- Slows the heat loss from the side of a small cylindrical oven held at 45 °C in a 15 °C room.
- Datum: the oven's axis and the outer face of the end pad on its process side.
- Oven: 68.6 mm outside, heater included. Between the datum and the far pad's outer face lie 5 mm of pad, an 8 mm neck, 49 mm of shell, a 1.5 mm cap, 5 mm of lead space and 5 mm of pad. Both pads are 68.6 mm across and need an edge to be glued to.
- The nearest walls, lid and shelf are 44.5 mm from the axis. The wrapped oven is lowered between the walls at a slant, before lid and shelf are fitted; 4 mm must stay free round it.
- Loss through this part: 2.5 W at most. The air takes about 8 W/m²K from its surface.
- No mechanical load. 1,000 a year.

A plain tube covers everything here, and insulating foam is extruded as tube, so the sleeve is only sawn to length.

The bore is 68.6 mm, the oven's own size, so the foam lies close round the heater. The length is the sum of the stack, 73.5 mm. Both end pads then sit inside the sleeve, flush with its ends, and are glued to its bore.

The wall is 5 mm. With a conductivity of 0.04 W/mK the foam resists by 7.4 K/W and the air at its surface by 6.9 K/W, so 30 K drives 30 / 14.3 = 2.1 W, inside the 2.5 W allowed. The outside is then 78.6 mm, which leaves 5.2 mm to the nearest neighbour. A wall of 7 mm would leave only 3.2 mm.

The model, in OpenSCAD:

```openscad
// Foam sleeve.

$fn = 180;

CUP_H = 8;
SHELL_D = 68;
SHELL_FLOOR = 3;
SHELL_H = 49;
SHELL_Z = -CUP_H - SHELL_FLOOR;
NECK_H = 8;
CAP_T = 1.5;
HEATER_T = 0.3;
FOAM_T = 5;
WIRE_ROOM = 5;
FOAM_ID = SHELL_D + 2 * HEATER_T;
CAP_Z = SHELL_Z + SHELL_H;
FOAM_Z = SHELL_Z - NECK_H - FOAM_T;
FOAM_L = CAP_Z + CAP_T + WIRE_ROOM + FOAM_T - FOAM_Z;

outer = FOAM_ID + 2 * FOAM_T;
inner = FOAM_ID;
height = FOAM_L;

linear_extrude(height)
    difference() {
        circle(d = outer);
        circle(d = inner);
    }
```
